This is the middle section of a patrol robot's outer base, covering the rear halves of both wheel arches and carrying a sloping switch panel; it sees dust, 45 °C heat and knocks from luggage, and 12 are made a year. From the floor, the centreline and the drive axle, it joins the nose section at the axle plane (6 mm dowels at x ±178, z 300), the tail 260 mm behind (dowels at x ±174, z 150; the tail slides off to free the battery, so this joint is not glued) and a collar at z 420, and is held by M6 screws from below through a deck at z 75, at x ±131, 205 mm behind the axle. The wheels are 250 mm across with outer faces at x ±189, their magnetic covers lie at x ±197, and the panel slopes at 48 degrees, with M4 screws centred 197 mm back at z 389 on 116 × 68 mm and fittings behind it filling 105 × 53 mm.

A mould for 12 shells a year would not pay, so the section is printed in PETG, lying on its side, then filled and painted with the nose and collar that it is glued to. The wall is 3 mm.

Flanges 4 mm thick at the front, rear and top joints give the glue and dowels something to hold, and stiffen the open edges. The rear one has dowels only, as the tail must slide off them. Two lugs stand on the deck, each with a gusset running out to the wall, so the M6 inserts do not hang on a thin skin.

The skin swells outwards to a flat face around each wheel, with pockets for two magnets a side. The switch panel gets a flat seat at least 9 mm thick, so the 7 mm deep insert holes do not break through. Its 110 × 62 mm opening clears the fittings.

The part in FreeCAD (millimetres):

```python
"""Base middle.

The shell is drawn upright, with y to the rear and the drive axle at y = 40. The result is laid on its side for printing:
its x runs up from the floor, its y forward (the axle is at y = -40) and its z to the robot's left from the centreline.
"""

import math
import FreeCAD as App
import Part
from FreeCAD import Vector

X, Y, Z = Vector(1, 0, 0), Vector(0, 1, 0), Vector(0, 0, 1)
SIDES = (1, -1)  # left, right
FAR = 900  # beyond any shell
WALL, BOND, GAP = 3, 0.1, 0.3  # shell wall, glue line, play of printed pieces
INSERT_L = 6  # heat-set inserts, M4
BASE_ROWS = [
    (30, 187, -182, 550, 2.6, 4.4, 20), (75, 190, -204, 556, 2.4, 4.6, 20), (130, 190, -223, 558, 2.3, 4.6, 20),
    (205, 189, -231, 542, 2.4, 4.3, 20), (255, 187, -231, 504, 2.4, 3.7, 20), (290, 184, -228, 452, 2.4, 3.2, 20),
    (315, 181, -225, 385, 2.4, 2.8, 18), (335, 178, -222, 310, 2.4, 2.6, 15), (360, 174, -218, 258, 2.4, 2.6, 10),
    (410, 164, -209, 200, 2.5, 2.6, 5), (458, 154, -199, 153, 2.5, 2.8, 0)]
SKIRT_Z = BASE_ROWS[0][0]
BAND_Z = BASE_ROWS[-1][0]
AXLE_Y = 40
ARCH_Z, ARCH_R, ARCH_X, ARCH_BLEND = 114, 160, 197, 75  # spring line, radius, face, reach of the swelling
ARCH_RIM = 22
MAGNET_D, MAGNET_T, MAGNET_PROUD, MAGNET_ANGLES = 10, 3, 1.2, (5, 60, 120, 175)  # frame and cover lift off the wheel as one
NOSE_SEAM = AXLE_Y
TAIL_SEAM = 300
COLLAR_Z = 420
SEAM_PINS, SEAM_PIN = {NOSE_SEAM: (178, 300), TAIL_SEAM: (174, 150)}, (6, 16)  # x and height of the dowels in each seam; their size
FLANGE_T = 4
FLANGE_W = 16
NOSE_OPENING = [(196, 20), (196, 256), (174, 262), (144, 440)]  # inner edges of the seam flanges
TAIL_OPENING = [(166, 20), (162, 200), (142, 262), (85, 305)]
SIDE_LUG, LUG_W, LUG_H = (131, 245), 22, 14
PANEL_AT = (0, 229, 398)
PANEL_TILT = 48
PANEL_W = 156
PANEL_L = 132
PANEL_OPENING = (110, 62)
PANEL_ROW = -12
PANEL_SCREWS = (116, 68)
CHASSIS_Z = 69
CHASSIS_T = 6


def frame(point, across, way):
    """A placement at a point, with its x along across and its z along way."""
    return App.Placement(Vector(*point), App.Rotation(across, way.cross(across), way, "ZXY"))


def grid_of(w, l):
    return [(i * w / 2, j * l / 2) for i in SIDES for j in SIDES]


def both(points):
    """An outline's left half, and its mirror image."""
    return [*points, *((-x, y) for x, y in reversed(points))]


def polygon(points):
    corners = [Vector(x, y, 0) for x, y in points]
    return Part.Face(Part.makePolygon(corners + corners[:1]))


def rounded(w, l, radius, mid=0):
    """A rectangle with round corners, its middle at y = mid."""
    arcs = []
    c = radius * (1 - math.sqrt(0.5))
    for i, j in ((1, 1), (-1, 1), (-1, -1), (1, -1)):
        p = Vector(i * w / 2, mid + j * (l / 2 - radius), 0)
        m = Vector(i * (w / 2 - c), mid + j * (l / 2 - c), 0)
        q = Vector(i * (w / 2 - radius), mid + j * l / 2, 0)
        arcs.append(Part.Arc(p, m, q) if i * j > 0 else Part.Arc(q, m, p))
    edges = []
    for k, arc in enumerate(arcs):
        edges.append(arc.toShape())
        edges.append(Part.LineSegment(arc.EndPoint, arcs[(k + 1) % 4].StartPoint).toShape())
    return Part.Face(Part.Wire(edges))


def prism(place, face, start, end):
    solid = face.translated(Z * start).extrude(Z * (end - start))
    return solid.transformed(place.toMatrix())


def rod(place, d, start, end, spot=(0, 0)):
    return Part.makeCylinder(d / 2, end - start, place.multVec(Vector(spot[0], spot[1], start)), place.Rotation.multVec(Z))


def block(xs, ys, zs):
    return Part.makeBox(xs[1] - xs[0], ys[1] - ys[0], zs[1] - zs[0], Vector(xs[0], ys[0], zs[0]))


def holes(part, place, spots, d, depth):
    """Drills a part from a plane."""
    return part.cut([rod(place, d, -depth, 0, spot) for spot in spots])


def paddle(radius, root, half):
    """A circle about the origin, and the tangents through two corners at y = root, which run on a little below them."""
    a = math.atan2(root, half) + math.acos(radius / math.hypot(half, root))
    end = Vector(radius * math.cos(a), radius * math.sin(a), 0)
    corner = Vector(half, root, 0)
    foot = corner + (corner - end) * 0.2
    end_2, foot_2 = Vector(-end.x, end.y, 0), Vector(-foot.x, foot.y, 0)
    outline = [Part.LineSegment(foot_2, foot), Part.LineSegment(foot, end),
               Part.Arc(end, Vector(0, radius, 0), end_2), Part.LineSegment(end_2, foot_2)]
    return Part.Face(Part.Wire([g.toShape() for g in outline]))


def oval(half, front, back, n_front=2.0, n_back=2.0, mid=0, count=8):
    """Points round a section, from the middle of its back. n: 2 is an ellipse, 4 nearly square."""
    points = []
    for k in range(4 * count):
        a = math.pi / 2 * (1 + k / count)
        c, s = math.cos(a), math.sin(a)
        n, reach = (n_back, back - mid) if s > 0 else (n_front, mid - front)
        r = (abs(c) ** n + abs(s) ** n) ** (-1 / n)
        points.append(Vector(half * r * c, mid + reach * r * s, 0))
    return points


def loop(points, z):
    curve = Part.BSplineCurve()
    curve.interpolate(Points=[p + Z * z for p in points], PeriodicFlag=True,
                      Parameters=[float(k) for k in range(len(points) + 1)])
    return Part.Wire([curve.toShape()])


def bisect(values, limit):
    """How many of the rising values do not exceed the limit."""
    return sum(1 for value in values if value <= limit)


def blend(rows, z):
    """The sizes at any height, on curves that pass through the rows and never overshoot them."""
    k = min(max(bisect([r[0] for r in rows], z) - 1, 0), len(rows) - 2)
    h = rows[k + 1][0] - rows[k][0]
    t, sizes = (z - rows[k][0]) / h, []
    for i in range(1, len(rows[0])):
        rates = [(rows[j + 1][i] - rows[j][i]) / (rows[j + 1][0] - rows[j][0]) for j in (max(k - 1, 0), k, min(k + 1, len(rows) - 2))]
        p, q = (2 * a * b / (a + b) if a * b > 0 else 0 for a, b in zip(rates, rates[1:]))
        sizes.append((1 + 2 * t) * (1 - t) ** 2 * rows[k][i] + t * (1 - t) ** 2 * h * p + t * t * (3 - 2 * t) * rows[k + 1][i] + t * t * (t - 1) * h * q)
    return sizes


def base_section(z):
    """The bell and its tail, which swell out to the wheel arches."""
    points = []
    for p in oval(*blend(BASE_ROWS, z), count=16):
        t = min(max(1 - (math.hypot(p.y - AXLE_Y, max(z - ARCH_Z, 0)) - ARCH_R + 8) / ARCH_BLEND, 0), 1)
        points.append(Vector(p.x + (math.copysign(ARCH_X - 2, p.x) - p.x) * t * t * (3 - 2 * t), p.y, 0))
    return points


def contour(section, z, grow=0):
    """The outline's points at a height, on the surface that lies so far outside the skin."""
    here, low, high = section(z), section(z - 2), section(z + 2)
    points = []
    for k, p in enumerate(here):
        out = (here[(k + 1) % len(here)] - here[k - 1]).cross(Z)
        out.normalize()
        points.append(p + out * (grow * math.hypot(1, (high[k] - low[k]).dot(out) / 4)))
    return points


def skin(section, z0, z1, count, grow=0):
    """A smooth solid between two heights; its sections crowd where the surface lies flat."""
    fine = [z0 + (z1 - z0) * k / 200 for k in range(201)]
    outlines = [section(z) for z in fine]
    run = [0]
    for a, b in zip(outlines, outlines[1:]):
        run.append(run[-1] + math.hypot(fine[1] - z0, 0.5 * max((q - p).Length for p, q in zip(a[::4], b[::4]))))
    levels = [fine[min(bisect(run, run[-1] * k / count + 1e-9) - 1, 200)] for k in range(count + 1)]
    return Part.makeLoft([loop(contour(section, z, grow), z) for z in levels], True, False, False, 8)


def slab(section, z0, z1, grow):
    """An upright solid on one outline, which starts at the middle of the front."""
    points = contour(section, z0, grow)
    half = len(points) // 2
    return Part.Face(loop(points[half:] + points[:half], z0)).extrude(Z * (z1 - z0))


def layer(z0, z1):
    return block((-FAR, FAR), (-FAR, FAR), (z0, z1))


def leaning(point, degrees):
    """A plane that faces up and to the rear; its y runs up the slope."""
    return frame(point, -X, Vector(0, math.sin(math.radians(degrees)), math.cos(math.radians(degrees))))


PANEL = leaning(PANEL_AT, PANEL_TILT)
BASE_AT = frame((0, 0, 0), Z, X)
ARCHES = [frame((ARCH_X, AXLE_Y, ARCH_Z), Y, X), frame((-ARCH_X, AXLE_Y, ARCH_Z), -Y, -X)]
PANEL_SPOTS = [(u, v + PANEL_ROW) for u, v in grid_of(*PANEL_SCREWS)]
MAGNET_SPOTS = [((ARCH_R - 13) * math.cos(math.radians(a)), (ARCH_R - 13) * math.sin(math.radians(a))) for a in MAGNET_ANGLES]
LUG_SPOTS = both([SIDE_LUG])
DECK_TOP = CHASSIS_Z + CHASSIS_T


def arch(inset, sill):
    """The wheel arch's outline about its centre."""
    r = ARCH_R - inset
    return paddle(r, SKIRT_Z + sill - ARCH_Z, r - 6)


def base_skin(grow=0):
    return skin(base_section, SKIRT_Z - 4, BAND_Z + 4, 32, grow)


def base_shell():
    """The base round its middle, before it is parted from the other prints."""
    arch_plates = [prism(side, arch(1, 0), -2 * WALL, 0) for side in ARCHES]

    room = base_skin(-WALL)
    for y, opening in ((NOSE_SEAM, NOSE_OPENING), (TAIL_SEAM, TAIL_OPENING)):  # flanges at the seams
        plane = frame((0, y, 0), X, -Y)
        flange = block((-FAR, FAR), (y - FLANGE_T, y + FLANGE_T), (-FAR, FAR))
        room = room.cut(flange.cut(prism(plane, polygon(both(opening)), -FLANGE_T - 1, FLANGE_T + 1)))
        room = room.cut([rod(plane, 16, -SEAM_PIN[1] / 2 - 3, SEAM_PIN[1] / 2 + 3, spot) for spot in both([SEAM_PINS[y]])])
    z0, z1 = COLLAR_Z - FLANGE_T, COLLAR_Z + FLANGE_T
    room = room.cut(layer(z0, z1).cut(slab(base_section, z0 - 1, z1 + 1, -FLANGE_W)))
    for x, y in LUG_SPOTS:  # lugs with a gusset to the wall; their inserts stand proud, on the chassis
        out = X * math.copysign(1, x)
        gusset = polygon([(-9, 0), (90, 0), (90, LUG_H + 99), (-9, LUG_H)])
        room = room.cut(prism(frame((x, y, DECK_TOP + BOND), out, out.cross(Z)), gusset, -LUG_W / 2, LUG_W / 2))
    room = room.cut(prism(PANEL, rounded(PANEL_W + 2 * WALL, PANEL_L + 2 * WALL, 18), -9, 60))
    for plate in arch_plates:
        room = room.cut(plate)

    shell = base_skin()
    outline = rounded(PANEL_W, PANEL_L, 16)  # flat seat
    shell = shell.fuse(prism(PANEL, outline, -30, 30))
    shell = shell.cut(prism(PANEL, outline, 0, 40))
    for plate in arch_plates:
        shell = shell.fuse(plate)
    shell = shell.cut(room)
    for side in ARCHES:
        shell = shell.cut(prism(side, arch(ARCH_RIM + 4, -10), -25, 1))
        shell = holes(shell, side, MAGNET_SPOTS, MAGNET_D + 0.2, MAGNET_PROUD + MAGNET_T)
        shell = holes(shell, side, MAGNET_SPOTS, MAGNET_D + 2, MAGNET_PROUD)
    shell = shell.cut(prism(PANEL, rounded(*PANEL_OPENING, 8, PANEL_ROW), -30, 1))
    shell = holes(shell, PANEL, PANEL_SPOTS, 5, INSERT_L + 1)
    shell = holes(shell, frame((0, 0, DECK_TOP), X, -Z), [(x, -y) for x, y in LUG_SPOTS], 7, 11)
    for y, spot in SEAM_PINS.items():
        shell = holes(shell, frame((0, y - SEAM_PIN[1] / 2 - 0.5, 0), X, -Y), both([spot]), SEAM_PIN[0] + GAP, SEAM_PIN[1] + 1)
    return shell


y0 = NOSE_SEAM
y1 = TAIL_SEAM

laid = BASE_AT.inverse()
section = base_shell().common(block((-FAR, FAR), (y0, y1), (SKIRT_Z, COLLAR_Z)))

result = section.transformed(laid.toMatrix())
Part.show(result)
```
